The load-carrying core of an exoskeleton's thigh. Measure down from the hip axis, and outward from the leg's inner face.

- Hip hub: face at 18 mm out, 12 mm spigot, six M4 threads and two 4 mm dowels on a 29 mm circle. Peak 107 N m.
- The hip drive's fixed flange starts at 19 mm out and reaches 41 mm round the axis.
- Knee slide: a bar 30 mm wide lying from 4 to 30 mm out, its top 215 mm above the knee axis. The knee sits 400 to 465 mm below the hip.
- Two M6 clamp screws, from outside, 260 and 279 mm down.
- A 5 mm cable runs down the user's side and needs a loop about 108 mm down to feed length changes.
- A thin cover encloses it. Two 2.9 mm tapping screws, 100 and 116 mm down, go through this piece from outside into bosses on the cover's inner half, within the cable's loop. The foot's load acts well to the user's side.
- 80 a year.

Torque and clamp force meet in one slender piece, so it is milled from 7075 bar. Eighty a year don't justify a forging die.

The neck is 40 mm wide and 10 thick: 107,000 / 2670 = 40 MPa without its ribs. Two ribs, 5.5 mm deep, on its user's side stiffen it against the offset foot load, and the cable runs between them. The body steps outward only from 49 mm down, clear of the drive's 41 mm flange.

Below, a 30.1 mm channel takes the slide under a 6 mm roof, which the M6 heads clamp. It starts 177 mm down; at the shortest setting the slide's top is at 185, so 8 mm remain. Between neck and channel a pocket leaves 4 mm sides and a 3 mm web, with the cable's loop lying beneath that web.

The part in CadQuery (millimetres):

```python
"""Thigh spine."""

import math
import cadquery as cq

THIGH, SHANK = 430, 405
THIGH_SETTING = (-30, 35)
CLEAR = {3: 3.4, 4: 4.5, 5: 5.5, 6: 6.6, 8: 9, 10: 11, 12: 13, 16: 17}
SINK = 2.24  # ISO 10642 head over thread diameter
CORNER_R = 6.5
SCREW_WAY = 3.2
ARM_IN, ARM_OUT = 8, 18  # output arm
ARM_R, ARM_PILOT = 14.5, 12
ARM_SCREW_ANGLES, ARM_DOWEL_ANGLES = (67.5, 112.5, 157.5, 247.5, 292.5, 337.5), (22.5, 202.5)
BAR_HALF = 15
BAR_OUT = 30
# from the upper axis down; the slide's bar from its own axis up
THIGH_LINK = dict(length=THIGH, bottom=345, pad=279, setting=THIGH_SETTING, bar=215)
SHANK_LINK = dict(length=SHANK, pad=235)
CLAMP_Y = [link["length"] - link["pad"] for link in (THIGH_LINK, SHANK_LINK)]  # the clamp screws, from the slide's axis
NECK_R = 20
SHELL = 2
RIB_IN, RIB_Y, RIB_WAY, RIB_FLARE = 2.5, (-13, -26, -62), 6.5, 12  # two ribs stiffen each neck against the foot's offset load
SPINE_IN, SPINE_OUT, SPINE_STEP, SPINE_WEB, SPINE_RIB, SPINE_POCKET = 10, 36, (49, 25, 72), 3, 4, 84
LOOP_TOP, LOOP_Y, LOOP_Z = -78, -108, 12.5  # a loop of the loom, under the spine, pays out the length setting
SPINE_SCREWS = [(0, LOOP_Y + 8), (0, LOOP_Y - 8)]  # their bosses stand inside the loop


def polar(r, angle):
    return r * math.cos(math.radians(angle)), r * math.sin(math.radians(angle))


def ring(r, angles):
    return [polar(r, a) for a in angles]


def slab(x, y, z, radius):
    """A block between these limits, its corners rounded as seen along Z."""
    return (
        cq.Workplane("XY", origin=((x[0] + x[1]) / 2, (y[0] + y[1]) / 2, z[0]))
        .rect(x[1] - x[0], y[1] - y[0])
        .extrude(z[1] - z[0])
        .edges("|Z")
        .fillet(radius)
    )


ARM_T = ARM_OUT - ARM_IN


def clamp_screws(link):
    return [(0, y - link["length"]) for y in CLAMP_Y]


def neck_ribs(half):
    """The two ribs on a neck's inner face. The loom runs between them, and their mouth flares as far as it bends."""
    top, waist, end = RIB_Y
    rib = (
        cq.Workplane("XY", origin=(0, 0, RIB_IN))
        .polyline([(RIB_WAY, end), (half, end), (half, top), (RIB_FLARE, top), (RIB_WAY, waist)])
        .close()
        .extrude(ARM_IN - RIB_IN)
    )
    return rib.union(rib.mirror("YZ"))


def spine_blank(link):  # the core of a link: output arm, ribbed beam, and the channel in which the slide is set
    end = SHELL + 2 - link["bottom"]
    channel = link["bar"] - link["setting"][0] + 8 - link["length"]
    arm = cq.Workplane("XY", origin=(0, 0, ARM_IN)).circle(NECK_R).extrude(ARM_T)
    beam = (
        cq.Workplane("YZ")
        .polyline([
            (0, ARM_IN), (RIB_Y[2], ARM_IN), (RIB_Y[2], SPINE_IN),
            (LOOP_TOP, SPINE_IN), (LOOP_TOP, LOOP_Z), (end, LOOP_Z),
            (end, SPINE_OUT), (-SPINE_STEP[2], SPINE_OUT), (-SPINE_STEP[2], SPINE_STEP[1]),
            (-SPINE_STEP[0], SPINE_STEP[1]), (-SPINE_STEP[0], ARM_OUT), (0, ARM_OUT),
        ])
        .close()
        .extrude(NECK_R, both=True)
    )
    pocket = slab((SPINE_RIB - NECK_R, NECK_R - SPINE_RIB), (channel + 6, -SPINE_POCKET), (LOOP_Z + SPINE_WEB, SPINE_OUT), CORNER_R)
    slide_way = slab((-BAR_HALF - 0.05, BAR_HALF + 0.05), (end - 10, channel), (0, BAR_OUT), CORNER_R)
    return arm.union(beam).union(neck_ribs(NECK_R - SHELL - 0.3)).cut(pocket).cut(slide_way)


blank = spine_blank(THIGH_LINK)

# output arm: countersunk screws from the inner face, dowels and pilot from the outer
inner_face = cq.Plane(origin=(0, 0, ARM_IN), xDir=(1, 0, 0), normal=(0, 0, -1))  # its y runs along -Y
part = (
    blank
    .copyWorkplane(cq.Workplane(inner_face))
    .pushPoints([(x, -y) for x, y in ring(ARM_R, ARM_SCREW_ANGLES)])
    .cskHole(CLEAR[4], 4 * SINK, 90, depth=ARM_T)
    .copyWorkplane(cq.Workplane("XY", origin=(0, 0, ARM_OUT)))
    .pushPoints(ring(ARM_R, ARM_DOWEL_ANGLES))
    .hole(4.02, ARM_T)
    .copyWorkplane(cq.Workplane("XY", origin=(0, 0, ARM_OUT)))
    .pushPoints([(0, 0)])
    .hole(ARM_PILOT, ARM_T)
)

# spine: screws through the web, clamp screws into the channel
part = (
    part
    .copyWorkplane(cq.Workplane("XY", origin=(0, 0, LOOP_Z + SPINE_WEB)))
    .pushPoints(SPINE_SCREWS)
    .hole(SCREW_WAY, SPINE_WEB)
    .copyWorkplane(cq.Workplane("XY", origin=(0, 0, SPINE_OUT)))
    .pushPoints(clamp_screws(THIGH_LINK))
    .hole(CLEAR[6], SPINE_OUT - BAR_OUT)
)

result = part
```
